Four air lines of a vacuum lifter meet in this part. Datum: the centre of its foot, on the floor of a box; x right, y up, z off the floor.

All connections are G1/8 with studs 5.5 mm long, sealed in the thread with anaerobic sealant:

- right feed hose, facing +x, at z = 46.5
- filter, facing +x, at z = 17.5
- left feed hose, facing -y, at z = 29.5
- a thin sensing line, facing +z, on the axis

The filter is carried by its two studs, one in this part and one in a valve that is screwed to the same floor. The floor has M4 clearance slots at (-8.5, -8.5) and (8.5, 8.5), with screws from below. The box's cover is 95 mm off the floor, and the sensing line needs 30 mm of that.

The lines work at down to -78 kPa with damp air, and must not leak or choke a hose of 5 mm bore. We build 300 a year.

Separate tees would give more threads to leak and nothing to hold this end of the filter. One drilled block does both. I saw it from 25 mm square aluminium bar, so the outside needs no further machining, and drill and tap it in a jig; 300 a year don't pay for a casting.

A gallery of 8.8 mm, the tapping size of G1/8, runs 49.5 mm down from the top. It is wider than the hoses' bore, and one drill makes gallery and ports. It leaves 8.1 mm of wall to each side face, enough for threads 7.5 mm deep that take the 5.5 mm studs.

The height of 61 mm follows from the upper port: between its thread and the one in the top, 2 mm of metal remain. It also leaves 34 mm for the sensing line.

The gallery ends 11.5 mm above the foot. The two M4 holes, drilled 12 mm deep, lie on a diagonal, 6 mm of metal away from it.

CAD program (OpenSCAD, mm):

```openscad
// Manifold.

$fn = 96;

TUBE = 38;
TUBE_MID = TUBE / 2;
SHEET = 1.5;
G18 = 9.73;
G18_DRILL = 8.8;
FEED_Z = 48;
MANIFOLD = 25;
MANIFOLD_HEIGHT = 61;
MANIFOLD_SCREW = 8.5;
LEFT_PORT_Z = 31;
MANIFOLD_THREAD = 7.5;
MANIFOLD_SCREW_THREAD = 9;
MANIFOLD_SCREW_DRILL = 12;
GALLERY = 49.5;
eps = 0.01;

module rod(d, start, end) {
    translate([0, 0, start])
        cylinder(d = d, h = end - start);
}

module block(size, start, end) {
    translate([-size[0] / 2, -size[1] / 2, start])
        cube([size[0], size[1], end - start]);
}

RIGHT = [0, 90, 0];
FRONT = [90, 0, 0];

MANIFOLD_SCREWS = [[-MANIFOLD_SCREW, -MANIFOLD_SCREW], [MANIFOLD_SCREW, MANIFOLD_SCREW]];
MANIFOLD_PORTS = [[FEED_Z, RIGHT], [LEFT_PORT_Z, FRONT], [TUBE_MID, RIGHT]];

difference() {
    block([MANIFOLD, MANIFOLD], 0, MANIFOLD_HEIGHT);

    rod(G18_DRILL, MANIFOLD_HEIGHT - GALLERY, MANIFOLD_HEIGHT + eps);
    rod(G18, MANIFOLD_HEIGHT - MANIFOLD_THREAD, MANIFOLD_HEIGHT + eps);

    for (port = MANIFOLD_PORTS)
        translate([0, 0, port[0] - SHEET])
            rotate(port[1]) {
                rod(G18_DRILL, 0, MANIFOLD / 2 + eps);
                rod(G18, MANIFOLD / 2 - MANIFOLD_THREAD, MANIFOLD / 2 + eps);
            }

    for (at = MANIFOLD_SCREWS)
        translate(at) {
            rod(4, -eps, MANIFOLD_SCREW_THREAD);  // M4
            rod(3.3, -eps, MANIFOLD_SCREW_DRILL);
        }
}
```
